- Job: top half of a toy quadcopter's body and of its four lit ring guards. 200,000 a year.
- Datum: floor under the craft's centre, z up, nose toward -y, in mm.
- Frame below: seam at z 31.5. Rings of outside radius 34 about the rotor axes (±41.5, ±41.5), joined by R8.3 arcs; hull outline 100 long, 35.4 wide.
- Frame's seats for 1.4 x 5 screws end at z 29.3: radius 30.5 from each rotor axis, ±60° from outboard; also (±21.6, 0) and (0, ±38).
- Frame's 1.5 pegs reach z 33.9 at radius 30.4, 0° and ±100° from outboard.
- Propellers: radius 26.5, blades between z 33 and 38.
- Light strips: radius 32.1, top at z 32.9. Their glow must show.
- Power switch: key top at (0, -16.3, 34.3), travel 0.2, pressed by a finger from above.
- Loads: a 50 N hand on top; falls of 1.5 m.
- Carton: stay below z 50.

The shell must glow, flex and weigh little, so I mould it in translucent PP with 0.7 mm walls, 0.75 in the canopy. It parts at the seam, and all slits run straight up, so a two-plate mould does.

The ring bores open from radius 28.1 to 28.3, which leaves 1.8 mm round the blade tips. Twelve 2.9 mm bosses reach down to the frame's seats at z 29.3, with 1.1 pilots for the screws. Twelve 1.7 sockets take the pegs and keep the ring halves in line between screws. Ribs end 0.25 above the light strips and keep them from rising.

For the switch I cut a keyhole slit, 0.8 wide, round a 10 mm tongue in the canopy. A post under it ends 0.4 above the key, so the tongue bends about 0.6 mm to press it, with no extra piece. A shallow dish guides the finger. The full, domed canopy tops out at z 46.3 and has to carry the hand; that needs a test.

The model, in FreeCAD:

```python
"""Upper shell."""

import math
import FreeCAD as App
import Part
from FreeCAD import Vector

WALL = 0.7
RIB = 0.7
RIB_DRAFT = 0.6
LEAD_IN = 0.3
ROTOR_OFFSET = 41.5
RING_R = 34.0
WAIST_R = 8.3
EDGE_R = 4.0
SEAM_Z = 31.5
DECK_HALF = 4.5
TOP_Z = SEAM_Z + DECK_HALF
BORE_R = 28.3
LIP_R = 28.1
HULL = [(-50.6, 1.1, 1.2, 1.2), (-48.2, 4.4, 4.3, 4.3), (-41, 8.5, 7.7, 6.0), (-30, 12.2, 11.2, 6.5),
        (-16, 15.6, 13.8, 6.5), (0, 17.7, 14.8, 6.5), (15, 17.3, 13.8, 6.5), (29, 15.0, 11.2, 6.4),
        (40, 11.5, 8.0, 5.6), (47, 7.0, 4.2, 3.6), (49.5, 2.2, 1.5, 1.5)]
HULL_FULLNESS, HULL_SECTIONS = 2.6, 30
HULL_WALL, BLEND_R = 0.75, 1.0
BUTTON_Y, BUTTON_R = -19.5, 5.0
BUTTON_ROOT_Y = -26.0
BUTTON_ROOT_W = 4.6
DISH_D, DISH_DEPTH, DISH_Z, DISH_TILT = 6.2, 0.7, 44.8, 9  # the finger dish in the button
SLIT = 0.8
VENT_X, VENT_Y, VENT_L = 6.5, 38.0, 5.0
GILL_FRONT, GILL_BACK = [(6.3, 35.3), (9.7, 30.7), (12.2, 26.4)], [(13.8, 27.6), (11.4, 33.8), (6.7, 40.3)]
GILL_DEPTH = 0.3  # a sunk panel runs down from each vent
PUSHER_Y, PUSHER_D, PUSHER_GAP = -16.3, 2.0, 0.4  # post over the switch, clear of its key at rest
SPOKE_ANGLES = (60, -60)
PILOT_D = 1.1
BOSS_D = 2.9
BOSS_Z = 29.3
END_PILOT_Z = 39.0
RING_SCREW_R, WAIST_SCREW_X, END_SCREW_Y = 30.5, 21.6, 38.0
RING_PEG_R = 30.4
RING_SOCKET_D = 1.7
RING_SOCKET_BOSS_D = 3.1
STRIP_H = 3.0
STRIP_Z = 29.9
STRIP_PLAY = 0.25
STRIP_RIB_ANGLES = (0, 100, -100)
BOARD_T = 0.8
BOARD_Z = 31.0
BOARD_TOP_Z = BOARD_Z + BOARD_T
SWITCH_H = 2.5
ROTORS = {"front left": (1, -1), "front right": (-1, -1), "rear right": (-1, 1), "rear left": (1, 1)}


def place(x, y, angle=0):
    """A placement in the level plane, turned about Z."""
    return App.Placement(Vector(x, y, 0), App.Rotation(Vector(0, 0, 1), angle))


DUCTS = [place(x * ROTOR_OFFSET, y * ROTOR_OFFSET, math.degrees(math.atan2(y, x))) for x, y in ROTORS.values()]
RING_SCREWS = [duct * place(0, 0, angle) * place(RING_SCREW_R, 0) for duct in DUCTS for angle in SPOKE_ANGLES]
WAIST_SCREWS = [place(0, 0, angle) * place(WAIST_SCREW_X, 0) for angle in (0, 180)]
END_SCREWS = [place(0, y) for y in (-END_SCREW_Y, END_SCREW_Y)]
SHELL_SCREWS = RING_SCREWS + WAIST_SCREWS + END_SCREWS
RING_PEGS = [duct * place(0, 0, angle) * place(RING_PEG_R, 0) for duct in DUCTS for angle in STRIP_RIB_ANGLES]


def tan(degrees):
    return math.tan(math.radians(degrees))


def copies(shape, places):
    """A copy of the shape at each placement."""
    return [shape.transformed(p.toMatrix()) for p in places]


def turned(*profile):
    """A body of revolution about Z from (radius, z) corners."""
    points = [Vector(r, 0, z) for r, z in profile]
    face = Part.Face(Part.makePolygon(points + points[:1]))
    return face.revolve(Vector(0, 0, 0), Vector(0, 0, 1), 360)


def rib(start, end, tip_z, root_z, thickness=RIB):
    """A drafted rib along X, thinnest at its tip."""
    grow = abs(root_z - tip_z) * tan(RIB_DRAFT)
    half = thickness / 2
    wedge = Part.makeWedge(start, tip_z, -half, -half - grow, start - grow,
                           end, root_z, half, half + grow, end + grow)
    return wedge.rotated(Vector(0, 0, 0), Vector(1, 0, 0), 90)


def post(diameter, tip_z, root_z):
    """A drafted round post, thinnest at its tip."""
    return turned((0, tip_z), (diameter / 2, tip_z),
                  (diameter / 2 + abs(root_z - tip_z) * tan(RIB_DRAFT), root_z), (0, root_z))


def pilot(mouth_z, end_z, diameter=PILOT_D):
    """The drafted hole for a self-tapping screw or a peg, with its lead-in; it has its diameter 2 mm in."""
    way = math.copysign(1, end_z - mouth_z)
    mouth_r, end_r = (diameter / 2 + (2 - depth) * tan(RIB_DRAFT) for depth in (LEAD_IN, abs(end_z - mouth_z)))
    return turned((0, mouth_z), (mouth_r + 0.2, mouth_z), (mouth_r, mouth_z + way * LEAD_IN), (end_r, end_z), (0, end_z))


def in_ducts(*angles):
    return [duct * place(0, 0, angle) for duct in DUCTS for angle in angles]


def deck(side, inset=0.0):
    """The deck above (1) or below (-1) the seam; with an inset, the room inside it."""
    ring, waist = RING_R - inset, WAIST_R + inset
    waist_centre = ROTOR_OFFSET - math.sqrt((RING_R + WAIST_R) ** 2 - ROTOR_OFFSET ** 2)
    meet = Vector(waist_centre, 0, 0) + Vector(ROTOR_OFFSET - waist_centre, ROTOR_OFFSET, 0).normalize() * waist
    corner = ROTOR_OFFSET + ring / math.sqrt(2)
    edges = []
    for angle in (0, 90, 180, 270):
        corners = [(meet.x, -meet.y), (waist_centre - waist, 0), (meet.x, meet.y), (corner, corner), (meet.y, meet.x)]
        turn = App.Rotation(Vector(0, 0, 1), angle)
        points = [turn.multVec(Vector(x, y, SEAM_Z)) for x, y in corners]
        edges.append(Part.Arc(*points[:3]).toShape())
        edges.append(Part.Arc(*points[2:]).toShape())
    height = DECK_HALF - inset
    body = Part.Face(Part.Wire(edges)).extrude(Vector(0, 0, side * height))
    rim = [e for e in body.Edges if abs(e.CenterOfMass.z - SEAM_Z) > height - 0.01]
    return body.makeFillet(EDGE_R - inset, rim)


def spline(points):
    """A smooth curve with one unit of parameter from point to point."""
    curve = Part.BSplineCurve()
    curve.interpolate(Points=points, Parameters=[float(i) for i in range(len(points))])
    return curve


def hull(side, inset=0.0):
    """The canopy (1) or the belly (-1); with an inset, the room inside it."""
    fair = spline([Vector(half, y, rise if side > 0 else drop) for y, half, rise, drop in HULL])
    length = fair.length()
    turns = [math.radians(angle) for angle in (0, 8, 22, 45, 68, 82)]
    sections = []
    for k in range(HULL_SECTIONS + 1):
        half, y, high = fair.value(fair.parameterAtDistance(length * k / HULL_SECTIONS, fair.FirstParameter))
        along = math.cos(math.pi * k / HULL_SECTIONS)
        across = inset * math.sqrt(1 - 0.7 * along ** 8)
        flank = [((half - across) * math.cos(turn) ** (2 / HULL_FULLNESS),
                  side * (high - across) * math.sin(turn) ** (2 / HULL_FULLNESS)) for turn in turns]
        outline = [*flank, (0, side * (high - across)), *[(-x, z) for x, z in reversed(flank)]]
        points = [Vector(x, y + inset * along ** 5, SEAM_Z + z) for x, z in outline]
        sections.append(Part.Wire([spline(points).toShape(), Part.makeLine(points[-1], points[0])]))
    loft = Part.makeLoft(sections, True)

    # close the seam side with a true plane
    faces, seam_edges = [], []
    for face in loft.Faces:
        if abs(face.CenterOfMass.z - SEAM_Z) > 0.01:
            faces.append(face)
        else:
            seam_edges += [e.Curve.toShape(e.FirstParameter, e.LastParameter) for e in face.Edges]
    faces.append(Part.Face(Part.Wire(Part.sortEdges(seam_edges)[0])))
    return Part.Solid(Part.Shell(faces))


def skin(side):
    """Deck and fuselage on one side of the seam, blended into each other."""
    rings, fuselage = deck(side), hull(side)
    body = rings.fuse(fuselage).removeSplitter()
    # the creases bound the fuselage's flank, between its two blunt ends
    creases = [e for face in body.Faces if isinstance(face.Surface, Part.BSplineSurface) for e in face.Edges
               if abs(e.CenterOfMass.z - SEAM_Z) > 0.1 and HULL[0][0] + 0.5 < e.CenterOfMass.y < HULL[-1][0] - 0.5]
    return body.makeFillet(BLEND_R, creases)


def shell_slits():
    """The keyhole slit that frees the button, and the two vents in the tail."""
    z = TOP_Z + 5
    outer_r, outer_x = BUTTON_R + SLIT, BUTTON_ROOT_W / 2 + SLIT
    inner_r, inner_x = BUTTON_R, BUTTON_ROOT_W / 2
    outer_y = BUTTON_Y - math.sqrt(outer_r ** 2 - outer_x ** 2)
    inner_y = BUTTON_Y - math.sqrt(inner_r ** 2 - inner_x ** 2)
    outer = [Vector(outer_x, outer_y, z), Vector(0, BUTTON_Y + outer_r, z), Vector(-outer_x, outer_y, z)]
    inner = [Vector(-inner_x, inner_y, z), Vector(0, BUTTON_Y + inner_r, z), Vector(inner_x, inner_y, z)]
    keyhole = Part.Wire([
        Part.Arc(*outer).toShape(),
        *Part.makePolygon([outer[2], Vector(-outer_x, BUTTON_ROOT_Y, z), Vector(-inner_x, BUTTON_ROOT_Y, z), inner[0]]).Edges,
        Part.Arc(*inner).toShape(),
        *Part.makePolygon([inner[2], Vector(inner_x, BUTTON_ROOT_Y, z), Vector(outer_x, BUTTON_ROOT_Y, z), outer[0]]).Edges,
    ])
    slits = [Part.Face(keyhole).extrude(Vector(0, 0, 6))]

    z = TOP_Z + 1
    r, straight = SLIT / 2, (VENT_L - SLIT) / 2
    for x in (-VENT_X, VENT_X):
        back = [Vector(x + r, VENT_Y + straight, z), Vector(x, VENT_Y + VENT_L / 2, z), Vector(x - r, VENT_Y + straight, z)]
        front = [Vector(x - r, VENT_Y - straight, z), Vector(x, VENT_Y - VENT_L / 2, z), Vector(x + r, VENT_Y - straight, z)]
        vent = Part.Wire([Part.Arc(*back).toShape(), Part.makeLine(back[2], front[0]),
                          Part.Arc(*front).toShape(), Part.makeLine(front[2], back[0])])
        slits.append(Part.Face(vent).extrude(Vector(0, 0, 6)))
    return slits


def dish(grow=0.0):
    """The ball that sinks the button's finger dish; grown by a wall, the swelling under it."""
    radius = (DISH_D ** 2 / 4 + DISH_DEPTH ** 2) / (2 * DISH_DEPTH)
    tilted = App.Placement(Vector(0, BUTTON_Y, DISH_Z), App.Rotation(Vector(1, 0, 0), DISH_TILT))
    centre = App.Placement(Vector(0, 0, radius - DISH_DEPTH), App.Rotation(Vector(1, 0, 0), 90))
    return Part.makeSphere(radius + grow).transformed((tilted * centre).toMatrix())


def gills(depth, margin=0.0):
    """All that lies over the two sunk panels in the tail, down to this depth under the skin; with a margin, the wall behind them."""
    floor = hull(1, depth)
    front = [Vector(x, y, TOP_Z) for x, y in GILL_FRONT]
    back = [Vector(x, y, TOP_Z) for x, y in GILL_BACK]
    face = Part.Face(Part.Wire([Part.Arc(*front).toShape(), Part.makeLine(front[-1], back[0]),
                                Part.Arc(*back).toShape(), Part.makeLine(back[-1], front[0])]))
    if margin:
        face = face.makeOffset2D(margin)
    panel = face.extrude(Vector(0, 0, 7))
    panels = Part.makeCompound([panel, panel.mirror(Vector(0, 0, 0), Vector(1, 0, 0))])
    return panels.cut(floor)


def shell_body():
    """The upper shell as one solid: deck, canopy, and the boss ends that reach under the seam."""
    top, slits, panels, ball = skin(1), shell_slits(), gills(GILL_DEPTH), dish()
    bore = turned((0, SEAM_Z), (LIP_R, SEAM_Z), (BORE_R, TOP_Z - LEAD_IN), (BORE_R + LEAD_IN, TOP_Z), (0, TOP_Z))
    boss_r = BOSS_D / 2  # its lead-in slides past the LED strip
    boss_end = turned((0, BOSS_Z), (boss_r - 0.25, BOSS_Z), (boss_r, BOSS_Z + 0.6), (boss_r + (SEAM_Z - BOSS_Z) * tan(RIB_DRAFT), SEAM_Z), (0, SEAM_Z))
    body = top.cut(copies(bore, DUCTS))
    body = body.fuse(copies(boss_end, SHELL_SCREWS))
    body = body.cut(panels)
    body = body.cut(ball)
    return body.cut(slits)


def shell_hollow():
    """The room under the upper shell, less the lips, bosses, ribs and button post that stand in it."""
    room, cabin = deck(1, WALL), hull(1, HULL_WALL)
    swelling, backing = dish(HULL_WALL), gills(GILL_DEPTH + HULL_WALL, WALL)
    lip = turned((0, SEAM_Z), (LIP_R + WALL, SEAM_Z), (BORE_R + WALL, TOP_Z), (0, TOP_Z))
    boss, hole = post(BOSS_D, BOSS_Z, TOP_Z + 6), pilot(BOSS_Z, TOP_Z - WALL - 0.2)
    deep_hole = pilot(BOSS_Z, END_PILOT_Z)
    socket_boss, socket = post(RING_SOCKET_BOSS_D, SEAM_Z, TOP_Z), pilot(SEAM_Z, TOP_Z - WALL - 0.2, RING_SOCKET_D)
    socket_tie = rib(-2, 0, SEAM_Z, TOP_Z, BOSS_D - 0.3)
    tie = rib(0, 2.8, SEAM_Z, TOP_Z, BOSS_D - 0.3)
    hold_down = rib(LIP_R, RING_R, STRIP_Z + STRIP_H + STRIP_PLAY, TOP_Z)
    pusher = post(PUSHER_D, BOARD_TOP_Z + SWITCH_H + PUSHER_GAP, TOP_Z + 10)

    # each boss is turned so that the seam of its cone lies inside its tie
    tied = [screw * place(0, 0, 180) for screw in RING_SCREWS] + WAIST_SCREWS
    tied_pegs = [peg * place(0, 0, 180) for peg in RING_PEGS]

    hollow = room.cut(copies(lip, DUCTS))
    hollow = hollow.cut(copies(hold_down, in_ducts(*STRIP_RIB_ANGLES)))
    hollow = hollow.fuse(cabin)
    hollow = hollow.cut(swelling)
    hollow = hollow.cut(backing)
    hollow = hollow.cut(copies(tie, tied))
    hollow = hollow.cut(copies(boss, tied + END_SCREWS))
    hollow = hollow.cut(copies(socket_tie, RING_PEGS))
    hollow = hollow.cut(copies(socket_boss, tied_pegs))
    hollow = hollow.cut(pusher.translated(Vector(0, PUSHER_Y, 0)))
    holes = copies(hole, RING_SCREWS + WAIST_SCREWS) + copies(deep_hole, END_SCREWS) + copies(socket, RING_PEGS)
    return hollow.fuse(holes)


body, hollow = shell_body(), shell_hollow()
shell = body.cut(hollow)

result = shell
Part.show(result)
```
